- Last gear of a toy gear motor; it turns a bat. Datum: the case's output face, depths measured inward.
- A cross shaft, 4.6 mm over the tips with 1.8 mm ribs, is pushed in by hand to a depth of 6.6 mm.
- The case has 7.4 mm bores in two walls, at 0 to 1.5 and 4.0 to 6.8 mm.
- Driving pinion: 8 teeth, module 0.6, shift +0.3, axis 10 mm away, at 7.0 to 12.2 mm. Ratio 3:1.
- A 2 mm steel pin on the same axis starts at 7.6 mm and must turn with this gear. It carries the next gear, which starts at 12.2 mm and can move back by 0.2 mm.
- A 15.7 mm wheel on the pinion's axis also starts at 12.2 mm.
- Torque: 0.16 N m stalled, 0.3 N m when the bat is caught.
- 10,000 a year.

The worst case is a caught bat. At a working radius of 7.5 mm, 0.3 N m puts 40 N on a tooth. With 24 teeth of module 0.6 and a 4 mm face that is 40 / (4 x 0.6 x 0.35) = 48 MPa, under the 65 or so at which acetal yields. Acetal also runs in the plain bores.

The hub is 7.2 mm, with slight draft toward its outer end, and turns in both case walls. A 9 mm shoulder stops it 0.2 mm behind the inner wall. The socket grips one pair of the shaft's ribs by 0.06 mm and clears the other, so the hub can spring a little oval.

At the back, the steel pin is pressed 4.4 mm into the gear. The gear stands on a 3.9 mm heel, 0.6 mm high. Without the heel, the end play would let its rim rub on the neighbouring wheel. A cored ring between hub and rim keeps the moulded walls even.

CAD program (build123d, mm):

```python
"""Output gear. Along Z, with the face of the motor case at z = 0."""

import math
from build123d import *

PITCH = 8
BORE = 4.8  # pin hole and stud socket of the 8 mm brick system
GRIP = 0.06  # the shaft is this much over its socket, along lines where the wall can give, and the steel pin over its hole, all round
EASE, RIB_PLAY = 0.1, 0.06  # play beside those lines, and at the flanks of a shaft's ribs
PLAY = 0.2  # running fits
DEEP_DRAFT = 0.6  # degrees, on the hub
SHAFT_D = BORE - PLAY
RIB = 1.8
BACKLASH = 0.1
LAST_MODULE = 0.6
LAST_WHEEL_TEETH = 24
LAST_WHEEL_SHIFT = 0.45
OUTPUT_L = 4.6
HUB_D, COLLAR_L, THRUST_D, SOCKET_L = 7.2, 6.8, 9, 6.6
OUTPUT_Y = -7.4  # outer face of the output wheel
END_PLAY = 0.2
HEEL_D, HEEL_L = 3.9, 0.6  # the output stands on a heel, so that its rim clears the next wheel
GEAR_RECESS = (4.8, 10.8)
PIN_D = 2
PIN_SEAT = 4.4


def cross(d, rib, plane=Plane.XY):
    """The section of a cross shaft, or of its hole."""
    with BuildSketch(plane) as sketch:
        Rectangle(d, rib)
        Rectangle(rib, d)
        Circle(d / 2, mode=Mode.INTERSECT)
    return sketch.sketch


def cross_hole(plane=Plane.XY):
    """It grips the tips of one pair of ribs only, so that its hub springs oval."""
    with BuildSketch(plane) as sketch:
        Circle((SHAFT_D + EASE) / 2)
        Rectangle(RIB + RIB_PLAY, PITCH, mode=Mode.INTERSECT)
        add(cross(SHAFT_D - GRIP, RIB + RIB_PLAY))
    return sketch.sketch


def teeth(module, count, shift, plane, root=None):
    """A spur gear of 20 degrees with round roots, and a tooth on its x axis."""
    pressure = math.radians(20)
    pitch = module * count / 2
    base, tip = pitch * math.cos(pressure), pitch + module * (0.95 + shift)
    root = root or pitch - module * (1.25 - shift)
    thick = module * (math.pi / 2 + 2 * shift * math.tan(pressure)) - BACKLASH / 2
    involute = lambda a: math.tan(a) - a
    half = lambda r: thick / (2 * pitch) + involute(pressure) - involute(math.acos(min(base / r, 1)))
    polar = lambda r, a: (r * math.cos(a), r * math.sin(a))
    foot = max(base, root + module * 0.45)
    flank = [foot, (foot + tip) / 2, tip]
    step = 2 * math.pi / count
    with BuildSketch(plane) as sketch:
        with BuildLine():
            for a in (k * step for k in range(count)):
                ThreePointArc([polar(r, a - half(r)) for r in flank])
                ThreePointArc([polar(tip, a + side * half(tip)) for side in (-1, 0, 1)])
                ThreePointArc([polar(r, a + half(r)) for r in flank[::-1]])
                ThreePointArc(polar(foot, a + half(foot)), polar(root, a + step / 2), polar(foot, a + step - half(foot)))
        make_face()
    return sketch.sketch


def discs(d, places, z):
    with BuildSketch(Plane.XY.offset(z)) as sketch:
        with Locations(*places):
            Circle(d / 2)
    return sketch.sketch


back = OUTPUT_Y - OUTPUT_L
with BuildPart() as part:
    extrude(teeth(LAST_MODULE, LAST_WHEEL_TEETH, LAST_WHEEL_SHIFT, Plane.XY.offset(OUTPUT_Y)), HEEL_L - OUTPUT_L)
    extrude(discs(HEEL_D, [(0, 0)], back), HEEL_L)
    with BuildSketch(Plane.XY.offset(back)):  # cored
        Circle(GEAR_RECESS[1] / 2)
        Circle(GEAR_RECESS[0] / 2, mode=Mode.SUBTRACT)
    extrude(amount=OUTPUT_L / 2, mode=Mode.SUBTRACT)
    extrude(discs(THRUST_D, [(0, 0)], OUTPUT_Y), -COLLAR_L - END_PLAY - OUTPUT_Y)
    extrude(discs(HUB_D, [(0, 0)], OUTPUT_Y), -OUTPUT_Y, taper=DEEP_DRAFT)
    fillet(part.faces().sort_by(Axis.Z)[-1].edges(), 0.3)
    extrude(cross_hole(), -SOCKET_L, mode=Mode.SUBTRACT)
    extrude(discs(PIN_D - GRIP, [(0, 0)], back), PIN_SEAT, mode=Mode.SUBTRACT)

result = part.part
```
